- Job: floor and rear wall of a hand-pushed compound box, between side plates 285 mm apart. The side plates may be recessed up to 1.5 mm to take it.
- Datum: x forward from the hinge axis, z up from the base. Nothing may reach below z 0.
- Hinge: an 11 mm bead turns at x 0, z 36.5. A rubber seal, 4 mm high on a dovetail foot 6.4 mm wide, must press 0.45 mm on the bead's rear.
- Stops: at the end of the stroke two nuts land at x 90, z 10.2, y ±54, with 75 N each.
- Outlet: compound leaves downward, behind a blade holder at x 143.8. The front wall's foot is at x 135, z 7.5.
- Axle: rocks on a 10-32 bolt lying along x, at z 8, y 0, against a face at x 13.4.
- Pressure 0.05 bar, wet and gritty. 2,000 a year.

Floor, seal groove and axle mount all run across the box, so this is a 6061-T6 extrusion, milled at the ends and anodised.

The floor is 2.1 mm thick and falls from z 28 under the hinge to z 4.3 at the outlet, through the point where the nuts land. A 4 mm rib stands under it just behind that point. The rear wall is 4.7 mm thick and holds the dovetail groove.

The axle flange is 3 mm thick. It is cut back to z 10 except for a 40 mm tab round the bolt.

Three open screw ports at each end take 6-32 screws; their slits face the dry side. The last port is 53.5 mm behind the outlet's edge, so the front of each end steps out 1.3 mm as a tongue, housed in the side plate. The outlet is cut from x 120 with sloping ends. Its unsupported edge is the part's weak spot: it may sag about a millimetre, which needs testing.

CAD program (FreeCAD, mm):

```python
"""Bottom plate."""

import FreeCAD as App
import Part
from FreeCAD import Vector
from math import atan2, degrees, hypot, radians, sin, tan

UNC6_D, UNC6_DRILL = 3.5, 2.7
UNF10_CLEAR = 5.1
HALF = 142.5
HINGE_Z = 36.5
BEAD_D = 11
PORT_R, PORT_SLIT, DIE_R = 3.2, 1.5, 0.5  # DIE_R: the corners of extruded sections
FLOOR_PORTS = [(-6, 44.5, 120), (15.7, 21.5, -35), (66.5, 14.3, -100)]  # every slit opens to the dry side
PORT_THREAD_L = 12
FLOOR_T, FLOOR_Z, FLOOR_REAR_Z = 2.1, 4.3, 28  # its upper face at the outlet and under the hinge
OUTLET_X, EAR, EAR_LAND = 120, 10, 2
FLOOR_SLOPE = degrees(atan2(FLOOR_REAR_Z - FLOOR_Z, OUTLET_X))
KEEL_X, KEEL_W, KEEL_Z = 86, 4, 2.2  # a rib under the floor, where the plate nuts land
TONGUE_X, TONGUE_RAMP, TONGUE_L = 92, 5, 1.3  # the front of the floor is housed in the side plates
BACK_X, BACK_T = -6, 4.7
SEAL_D = 4
SEAL_SQUEEZE = 0.9
SEAL_FOOT = 6.4
SEAL_X = (SEAL_SQUEEZE - SEAL_D - BEAD_D) / 2
FLANGE_T, FLANGE_Z, TAB_Z, TAB_W = 3, 10, 2, 40
AXLE_X = 7.5
AXLE_Z = 8
AXLE_W = 9.5
END_PLAY = 0.3
WASHER_T = 1
FLANGE_X = AXLE_X + (AXLE_W + END_PLAY) / 2 + WASHER_T


def outline(*corners):
    """A face through (x, y) or (x, y, radius) corners."""
    points = [Vector(c[0], c[1], 0) for c in corners]
    bends = []
    for i, corner in enumerate(corners):
        p = points[i]
        if len(corner) == 2:
            bends.append((p,))
            continue
        radius = corner[2]
        a = (points[i - 1] - p).normalize()
        b = (points[(i + 1) % len(points)] - p).normalize()
        half_angle = a.getAngle(b) / 2
        setback = radius / tan(half_angle)
        middle = (a + b).normalize() * (radius / sin(half_angle) - radius)
        bends.append((p + a * setback, p + middle, p + b * setback))
    edges = []
    for i, bend in enumerate(bends):
        edges.append(Part.LineSegment(bends[i - 1][-1], bend[0]).toShape())
        if len(bend) == 3:
            edges.append(Part.Arc(*bend).toShape())
    return Part.Face(Part.Wire(edges))


def along(solid, x=0, z=0, turn=0):
    """Lay a solid that stands on the XY plane so that it runs from beyond the left end to the right."""
    lay = App.Rotation(Vector(1, 0, 0), 90) * App.Rotation(Vector(0, 0, 1), turn)
    solid.Placement = App.Placement(Vector(x, 2 * HALF, z), lay)
    return solid


def on_port(edge):
    """Whether a lengthwise edge lies on the outside of a screw port."""
    c = edge.CenterOfMass
    return edge.Length > 2 * HALF and any(abs(hypot(c.x - x, c.z - z) - PORT_R) < 0.001 for x, z, _ in FLOOR_PORTS)


def rise(x):
    """The height of the floor's upper face."""
    return FLOOR_Z + max(OUTLET_X - x, 0) * tan(radians(FLOOR_SLOPE))


def dovetail():
    """The foot of the hinge seal, and the groove that holds it."""
    return outline((-SEAL_D / 2, -SEAL_FOOT / 2, 0.4), (0, -SEAL_D / 2), (0, SEAL_D / 2), (-SEAL_D / 2, SEAL_FOOT / 2, 0.4))


def bottom_section():
    """The floor, back and ribs, without the screw ports."""
    under = lambda x, *radius: (x, rise(x) - FLOOR_T, *radius)
    rib = lambda x, width, z: [under(x), (x, z, DIE_R), (x + width, z, DIE_R), under(x + width)]
    back, top = BACK_X - BACK_T, FLOOR_PORTS[0][1]
    return outline((OUTLET_X + EAR, FLOOR_Z), (OUTLET_X, FLOOR_Z), (BACK_X, rise(BACK_X), 3), (BACK_X, top), (back, top - PORT_R, 2),
                   under(back, 6), *rib(FLANGE_X, FLANGE_T, TAB_Z), *rib(KEEL_X, KEEL_W, KEEL_Z), under(OUTLET_X), under(OUTLET_X + EAR))


def outlet():
    """The cut-out with sloping ends through which the compound leaves."""
    wide, narrow = HALF - EAR_LAND + 2 * EAR, HALF - EAR_LAND - EAR
    return outline((OUTLET_X + 3 * EAR, wide), (OUTLET_X, narrow, EAR), (OUTLET_X, -narrow, EAR), (OUTLET_X + 3 * EAR, -wide))


def bottom_plan():
    """Both ends step out to a tongue."""
    end = [(-2 * EAR, HALF), (TONGUE_X, HALF, EAR), (TONGUE_X + TONGUE_RAMP, HALF + TONGUE_L), (OUTLET_X + 2 * EAR, HALF + TONGUE_L)]
    return outline(*[(x, -y, *radius) for x, y, *radius in end], *end[::-1])


length = Vector(0, 0, 4 * HALF)
plate = along(bottom_section().extrude(length))
part = plate.multiFuse([along(Part.makeCylinder(PORT_R, 4 * HALF), x, z, slit) for x, z, slit in FLOOR_PORTS])

# open screw ports at the tap's core size
for x, z, slit in FLOOR_PORTS:
    part = part.cut(along(Part.makeCylinder(UNC6_DRILL / 2, 4 * HALF), x, z, slit))
    opening = Part.makeBox(PORT_R + 0.2, PORT_SLIT, 4 * HALF, Vector(0, -PORT_SLIT / 2, 0))
    part = part.cut(along(opening, x, z, slit))
part = part.removeSplitter()

# round the corners where the ports meet the plate
roots = [e for e in part.Edges if on_port(e) and plate.isInside(e.CenterOfMass, 0.001, True)]
part = part.makeFillet(DIE_R, roots)

# the groove for the hinge seal
part = part.cut(along(dovetail().extrude(length), SEAL_X, HINGE_Z))
bulge_w = SEAL_D + SEAL_SQUEEZE / 2
bulge = Part.makeBox(SEAL_D, bulge_w, 4 * HALF, Vector(-SEAL_D / 2, -bulge_w / 2, 0))
part = part.cut(along(bulge, SEAL_X, HINGE_Z))  # room for the seal to bulge

part = part.common(bottom_plan().extrude(Vector(0, 0, 2 * HINGE_Z)))
part = part.cut(outlet().extrude(Vector(0, 0, FLOOR_Z)))

# the flange keeps its depth only at the axle's pivot
for s in (-1, 1):
    middle_y = s * (HALF + TAB_W) / 2
    corner = Vector(FLANGE_X - 3 * FLANGE_T / 2, middle_y - HALF / 2, -FLANGE_Z)
    part = part.cut(Part.makeBox(3 * FLANGE_T, HALF, 2 * FLANGE_Z, corner))
part = part.cut(Part.makeCylinder(UNF10_CLEAR / 2, FLANGE_T, Vector(FLANGE_X, 0, AXLE_Z), Vector(1, 0, 0)))

# the threads start at either end of the plate
for start in (HALF, 3 * HALF - PORT_THREAD_L):
    for x, z, slit in FLOOR_PORTS:
        thread = Part.makeCylinder(UNC6_D / 2, PORT_THREAD_L, Vector(0, 0, start))
        part = part.cut(along(thread, x, z, slit))

result = part.removeSplitter()
Part.show(result)
```
